A camera pole on an outdoor robot, aluminium tube 32 mm outside and 28 inside, needs a fitting at each end: one fixes it to the painted steel cabinet, and the same one, upside down, carries a bare stainless steel plate with about 3 kg of cameras and siren. The mounting face on either side offers four M5 screws on a 54 mm circle. An M5 bolt crosses the pole 22 mm from that face, and the tube's end stops 3 mm short of it. Someone will pull on the head, so allow 200 N at 627 mm above the lower face. Rain and vibration are constant; 60 a year.

The hand pull makes 200 × 0.627 = 125 N m at the lower face. A 68 mm flange, tipping on its edge, then loads the farthest screw with up to 1.3 kN, which is modest for M5. So four screws are enough, and the flange can be 6 mm thick.

The part is round apart from its holes, so it is turned from 6061 bar and drilled in a jig. Being aluminium like the pole, it doesn't set up a corrosion couple with it in the wet. With the stainless head plate it does, and there the aluminium is what corrodes, so the upper fitting's face and its four screws must be set in jointing compound to keep the water out.

A 34 mm high collar, 5 mm thick, grips the tube over most of that height, with a 3 mm lip as its stop. The bore is 32.3 mm, which leaves room for adhesive. The cross bolt holds the pole if the bond ever fails, and an M5 set screw at right angles to it takes up the play, so that the cameras don't rattle.

The part in CadQuery (millimetres):

```python
"""Pole foot."""

import cadquery as cq

CLEAR = {2: 2.4, 2.5: 2.9, 3: 3.4, 4: 4.5, 5: 5.5, 6: 6.6, 8: 9, 10: 11, 12: 13}
LEAD_IN = 0.5
POLE_D = 32
FOOT_D, FOOT_T, FOOT_H, FOOT_CIRCLE, FOOT_PIN = 68, 6, 34, 54, 22

bore = POLE_D / 2 + 0.15

# Flange and socket, turned about Z
foot = (
    cq.Workplane(cq.Plane(origin=(0, 0, 0), xDir=(-1, 0, 0), normal=(0, 1, 0)))
    .polyline([
        (bore - 3, 0),
        (FOOT_D / 2 - LEAD_IN, 0),
        (FOOT_D / 2, LEAD_IN),
        (FOOT_D / 2, FOOT_T - LEAD_IN),
        (FOOT_D / 2 - LEAD_IN, FOOT_T),
        (bore + 5, FOOT_T),
        (bore + 5, FOOT_H - 1),
        (bore + 4, FOOT_H),
        (bore + LEAD_IN, FOOT_H),
        (bore, FOOT_H - LEAD_IN),
        (bore, 3),
        (bore - 3, 3),
    ])
    .close()
    .revolve(360, (0, 0, 0), (0, 1, 0))
)

# Screw holes in the flange
flange_holes = (
    cq.Workplane("XY")
    .polarArray(FOOT_CIRCLE / 2, 45, 360, 4)
    .circle(CLEAR[5] / 2)
    .extrude(FOOT_T)
)

# Pin hole across the socket
pin_hole = (
    cq.Workplane("XZ", origin=(0, 0, FOOT_PIN))
    .circle(CLEAR[5] / 2)
    .extrude(FOOT_D / 2, both=True)
)

# Collar screw through one wall
collar_screw = (
    cq.Workplane("YZ", origin=(POLE_D / 2 + 8, 0, FOOT_PIN))
    .circle(5 / 2)
    .extrude(-10)
)

result = foot.cut(flange_holes).cut(pin_hole).cut(collar_screw)
```
